We need a housing for the rover's power switching, with the motor driver board serving as its lid so that the heat sink stays in open air.

Datum: the top of the four support shelves, below the board's centre; x forward, y left.
- Shelves: 4.5 mm holes at x -25 and 34, y ±28, one in each. A shelf is 22 mm long in x, centred on its hole, and reaches in from the side to y ±20; between them the floor is free underneath.
- Board: 86 x 96 mm (x by y), with 3 mm screw holes at 74 x 84 mm. It is taken off for service.
- Inside: two relays, 26 x 28 x 28 mm high, side by side. Each has a 4.5 mm tab hole 22 mm ahead of its centre and its blades at the rear, where the leads leave.
- Outside: two fuse holders with ear holes 38 mm apart, one facing the rear and one the left.

Room: from x -72 to 69. It is 105 mm wide up to 15 mm high between x -45 and 47, and 100 mm wide up to 17.5 mm high behind and ahead of that. It must bear bumps and splashes from below. One a year.

Since the board is the lid, it sets the plan: 86 x 96 mm outside, with 3 mm walls. A rim at the top adds 1.5 mm all round, and at 99 mm the box still fits the 105 mm gap. The height is 42 mm. A relay on the 3 mm floor reaches 31 mm, which leaves 11 mm under the board for its solder side.

Round posts in the corners carry the board. They have 4 mm holes, 7.5 mm deep, for heat-set M3 inserts, because the board comes off for service. The floor has four 4.5 mm holes for the shelves and two for the relay tabs.

A window 60 x 15 mm in the rear wall lets the relay leads out. It starts 3 mm above the floor's inner face. The fuse holders' 3.4 mm holes are 30 mm up in the rear and left walls, above that window. A folded metal box would need insulating round the relay blades. ASA needs none, and prints standing on its floor.

The part in CadQuery (millimetres):

```python
"""Driver box."""

import cadquery as cq

M3_HOLE = 3.4
M4_HOLE = 4.5
INSERT = {3: (4, 6), 4: (5.6, 8.1), 6: (8, 6.8)}  # heat-set inserts: hole and length
SADDLE_X = (516, 575)
SHELF_BOLT_Y = 28
BOX_X, BOX, BOX_WALL, BOX_BOSSES = 541, (86, 96, 42), 3, (74, 84)
BOX_RIM, BOX_WINDOW = (1.5, 2.4), (60, 15)
RELAY_X, RELAY_Y, RELAY_TAB, FUSE_EARS, FUSE_Z, SMALL_FUSES_X = 4, 14.5, 22, 19, 30, 4  # relays and fuse holders; the last is the left holder's x

BOX_FLOOR_BOLTS = [(x - BOX_X, s * SHELF_BOLT_Y) for x in SADDLE_X for s in (-1, 1)]
RELAY_BOLTS = [(RELAY_X + RELAY_TAB, s * RELAY_Y) for s in (1, -1)]
FUSE_SCREWS = [(s * FUSE_EARS, 0) for s in (-1, 1)]  # from the middle of each holder

length, width, height = BOX
box = cq.Workplane("XY").rect(length, width).extrude(height).edges("|Z").fillet(6)

rim = (
    cq.Workplane("XY", origin=(0, 0, height - BOX_RIM[1]))
    .rect(length + 2 * BOX_RIM[0], width + 2 * BOX_RIM[0])
    .extrude(BOX_RIM[1])
    .edges("|Z")
    .fillet(6 + BOX_RIM[0])
)
box = box.union(rim)

floor = cq.Workplane("XY", origin=(0, 0, BOX_WALL))
posts = floor.rarray(*BOX_BOSSES, 2, 2).circle(5).extrude(height)  # corner posts for the driver's screws
cavity = floor.rect(length - 2 * BOX_WALL, width - 2 * BOX_WALL).extrude(height).cut(posts)
box = box.cut(cavity)

window = (  # window for the relays' leads
    cq.Workplane("XY", origin=(-length / 2, 0, BOX_WALL + 3))
    .box(3 * BOX_WALL, *BOX_WINDOW, centered=(True, True, False))
)
box = box.cut(window)

insert_hole, insert_length = INSERT[3]
box = box.cut(
    cq.Workplane("XY", origin=(0, 0, height))
    .rarray(*BOX_BOSSES, 2, 2)
    .circle(insert_hole / 2)
    .extrude(-(insert_length + 1.5))
)
box = box.cut(
    cq.Workplane("XY")
    .pushPoints(BOX_FLOOR_BOLTS + RELAY_BOLTS)
    .circle(M4_HOLE / 2)
    .extrude(BOX_WALL)
)
for plane, origin in (
    ("YZ", (-length / 2, 0, FUSE_Z)),
    ("XZ", (SMALL_FUSES_X, width / 2, FUSE_Z)),
):
    box = box.cut(
        cq.Workplane(plane, origin=origin)
        .pushPoints(FUSE_SCREWS)
        .circle(M3_HOLE / 2)
        .extrude(BOX_WALL)
    )

result = box
```
